Both side covers of a busway must be bonded to its earth bar, and each bond must carry 9 kA for 1 s. Set x = 0 midway between the covers, y = 0 at the covers' screws, positive toward the earth bar, and z = 0 at the height of all the screws.

- Covers: inner faces at x = ±57.5, one M6 screw each at y = 0, driven from outside. There's no access to a nut inside.
- Earth bar: front face at y = 52.5, two M6 screws at x = ±10 from the front, with their nuts already behind the bar.
- Live bars: within x = ±20, from y = -52.5 to 27.5; keep 10 mm away.
- Supports begin at z = 21. The housing is open below z = -15, and a spanner comes in there.

Numbers: 1,500 a year, for dry indoor use. Until the hanger is clamped on, nothing else stops the covers from sliding up or down.

One U-shaped strip reaches all three places: its base lies on the earth bar and its legs run forward along the covers. Being screwed to both, it also fixes the covers lengthwise.

It is 2 mm copper, laser-cut and bent twice with a 2 mm inner radius. The 30 mm width ends at z = 15, 6 mm below the supports, and lets a spanner reach the bar's screws from the opening. Its 60 mm² carries 150 A/mm² in the fault, which warms it by about 160 K in 1 s. That is hot, but brief.

The base has two plain 6.6 mm holes, because the nuts are behind the bar. The legs have 8.7 mm holes for pressed-in M6 clinch nuts, so each cover's screw can be driven from outside alone. The legs run 12 mm past those screws, and stay 35 mm from the live bars. The strap is tinned.

CAD program (CadQuery, mm):

```python
"""Earth strap. A U from the earth bar's front face to the middle of each cover; it also fixes the covers lengthwise."""

import cadquery as cq

WIDTH = 115
BAR_THICK = 5
BAR_PITCH = 25
EARTH_KEY = 5  # the earth blade stands off the pitch, so a section turned round can't enter the joint pack
EARTH_Y = 2 * BAR_PITCH + EARTH_KEY
LINK_THICK = 2
LINK_RADIUS = 2
LINK_BAR_X = 10
EARTH_HOLE = 6.6
CLINCH_HOLE = 8.7
STRAP_WIDTH, STRAP_Y, STRAP_END = 30, EARTH_Y - BAR_THICK / 2, 12


def block(width, top, radius):
    """A block from the strap's ends up to top, its two upper corners rounded."""
    return (
        cq.Workplane("XY", origin=(0, -STRAP_END, 0))
        .box(width, top + STRAP_END, STRAP_WIDTH, centered=(True, False, True))
        .edges("|Z and >Y")
        .fillet(radius)
    )


strap = block(WIDTH, STRAP_Y, LINK_RADIUS + LINK_THICK).cut(
    block(WIDTH - 2 * LINK_THICK, STRAP_Y - LINK_THICK, LINK_RADIUS)
)

earth_holes = (
    cq.Workplane("XZ")
    .rarray(2 * LINK_BAR_X, 1, 2, 1)
    .circle(EARTH_HOLE / 2)
    .extrude(WIDTH, both=True)
)
clinch_holes = cq.Workplane("YZ").circle(CLINCH_HOLE / 2).extrude(WIDTH, both=True)

result = strap.cut(earth_holes).cut(clinch_holes)
```
